Shaft of a built-in motor in a robot's forearm; hoses and cables pass through its middle in a tube that turns only with the wrist. Datum: reducer's output face, z=0, rear negative, in mm.

- Tube inside: 20.4 across, must never touch.
- Reducer's wave generator: 25.03 D-bore, z=-5 to 0.
- Bearings, 25 bore, pressed on: 7 wide from z=-24 forward, 4 wide from z=-43 rearward.
- Magnet ring: bore 28.05, z=-41 to -27, glued.
- Brake hub and resolver rotor: 25.05 D-bores, z=-68.5 to -54.5.
- Grease seals: one for a 25 shaft at z=-17 to -13, one for a 24 shaft from z=0.6 forward.
- D-bores: flat 0.5 deep, for the torque; glued.
- 5,100 rpm, 0.6 N m peak.

The bore decides this shaft. At 21.5 mm it leaves 0.55 mm round the tube, and 1.75 mm of wall under the 25 mm seats. Two milled flats, one for the wave generator and one at the tail, reduce that to about 1.3 mm. With 0.6 N m the shear there is only some 0.6 MPa, so stiffness in machining matters more than strength.

The seal lip runs at π × 0.025 × 85 = 6.7 m/s, which would wear a soft surface. I therefore drill and turn it from tempered 42CrMo4, harden the seal tracks and grind the seats.

Between the bearings the shaft swells to 28 mm. This carries the magnets and forms a shoulder for each bearing. The wave generator, brake hub and resolver rotor slide on from the ends over 25 mm. So do the bearings, as far as their seats, for only there is the shaft 25.006 mm for their press fit. If that size ran to both ends, the front one would be forced 16.5 mm further than its seat needs, across the seal track, and could score it. All of the 25 mm length outside the two bearing seats is therefore between 24.98 and 24.99 mm, over which a bearing slides. The front end steps down to 24 mm and stops at z = 3.5, under the second seal.

The part in build123d (millimetres):

```python
"""A4 hollow shaft."""

import math
from collections import namedtuple
from build123d import *

SLIP = 0.03  # added to the wave generator's 25 mm bore; the flats are set from that size
SHAFT_GRIP = 0.006  # a bearing's inner ring is pressed on a k5 seat; its outer ring slides into an H7 bore
SHAFT_EASE = 0.015  # taken off outside the bearing seats, so that a bearing slides to its seat: 24.98 to 24.99
LEAD = 0.5  # lead-in chamfer
PITCH = {2.5: 0.45, 3: 0.5, 4: 0.7, 5: 0.8, 6: 1, 8: 1, 10: 1.5, 12: 1, 20: 1.5, 24: 1.5}
Gear = namedtuple("Gear", "od length step pilot inner_pcd outer_pcd screw count recess cam cam_width cam_bore cam_pcd")
GEAR = {25: Gear(110, 37, 9.5, 85, 77, 102, 4, 12, 88, 61, 9, 24, 30),
        20: Gear(90, 33.5, 8.5, 70, 62, 84, 3, 12, 71, 49, 8, 20, 26),
        17: Gear(80, 18.5, 2, 59, 52, 74, 3, 12, 61, 41, 5, 25, None),
        14: Gear(70, 17.5, 2, 49, 43, 64, 3, 8, 50, 33, 5, 11, 17)}
FLAT = 0.5
A4_BORE = 21.5
A4_HUB = (30, 27.6, -61.5, -54.5)
A4_STUB = (24, 3.5)
A4_FRONT = -24
A4_COIL = -43
A4_REAR = -47
A4_END = -70.5


def facing(point, out):
    return Location(Plane(origin=point, z_dir=out))


def broken(profile):
    """The corners of a half section (r, z, chamfer), with the chamfers worked in."""
    points = []
    for before, corner, after in zip([profile[-1], *profile], profile, [*profile[1:], profile[0]]):
        r, z = corner[:2]
        steps = [(other, corner[2] / math.dist(other[:2], (r, z))) for other in (before, after)] if len(corner) > 2 else [(corner, 0)]
        points += [(r + (other[0] - r) * k, z + (other[1] - z) * k) for other, k in steps]
    return points


def half_section(profile):
    return Face(Wire.make_polygon([(r, 0, z) for r, z in broken(profile)]))


def cutters(cuts):
    """What the cuts take away. A tapped hole is drilled three pitches deeper than its thread."""
    solids = []
    for kind, points, out, d, depth in cuts:
        r = d / 2
        shape = [(0, 0), (r, 0), (r, -depth), (0, -depth)]
        if kind == "tap":
            core, end = (d - PITCH[d]) / 2, depth + 3 * PITCH[d]
            shape = [(0, 0), (r, 0), (r, -depth), (core, -depth), (core, -end), (0, -end - 0.36 * core)]
        if kind == "ream":
            shape = [(0, 0), (r, 0), (r, -depth - 0.3), (r - 0.1, -depth - 0.3), (r - 0.1, -depth - 1), (0, -depth - 1 - 0.36 * (r - 0.1))]
        if kind == "bore":
            shape = [(0, 0), (r + LEAD, 0), (r, -LEAD), (r, -depth), (0, -depth)]
        tool = Solid.revolve(half_section(shape), 360, Axis.Z)
        solids += [facing(p, out) * tool for p in points]
    return solids


def block(x0, x1, y0, y1, z0, z1):
    return Solid.make_box(x1 - x0, y1 - y0, z1 - z0, Plane(origin=(x0, y0, z0)))


Turned = namedtuple("Turned", "profile cuts", defaults=[()])  # half section (r, z, chamfer) about Z, and the holes that follow


def turned(piece):
    with BuildPart() as part:
        revolve(half_section(piece.profile), Axis.Z)
        if piece.cuts:
            add(cutters(piece.cuts), mode=Mode.SUBTRACT)
    return part.part


def tight_shaft(d):
    return (d + SHAFT_GRIP) / 2


def eased_shaft(d):
    return (d - SHAFT_EASE) / 2


def shaft_flat(d, z0, z1):
    return block(d / 2 - FLAT, d, -d, d, z0, z1)


A4_SHAFT_END = A4_END + 2
A4_SHAFT = Turned([(A4_BORE / 2, A4_SHAFT_END, 0.3), (eased_shaft(25), A4_SHAFT_END, LEAD), (eased_shaft(25), A4_REAR), (tight_shaft(25), A4_REAR), (tight_shaft(25), A4_COIL),
                   (13.6, A4_COIL), (14, A4_COIL + 1), (14, A4_FRONT, 0.3), (tight_shaft(25), A4_FRONT), (tight_shaft(25), A4_FRONT + 7), (eased_shaft(25), A4_FRONT + 7),
                   (eased_shaft(25), -LEAD), (A4_STUB[0] / 2, 0), (A4_STUB[0] / 2, A4_STUB[1], LEAD), (A4_BORE / 2, A4_STUB[1], 0.3)])

gear = GEAR[17]
with BuildPart() as shaft:
    add(turned(A4_SHAFT))
    add([shaft_flat(gear.cam_bore + SLIP, *span) for span in ((-gear.cam_width, 0), (A4_SHAFT_END, A4_HUB[3]))], mode=Mode.SUBTRACT)

result = shaft.part
```
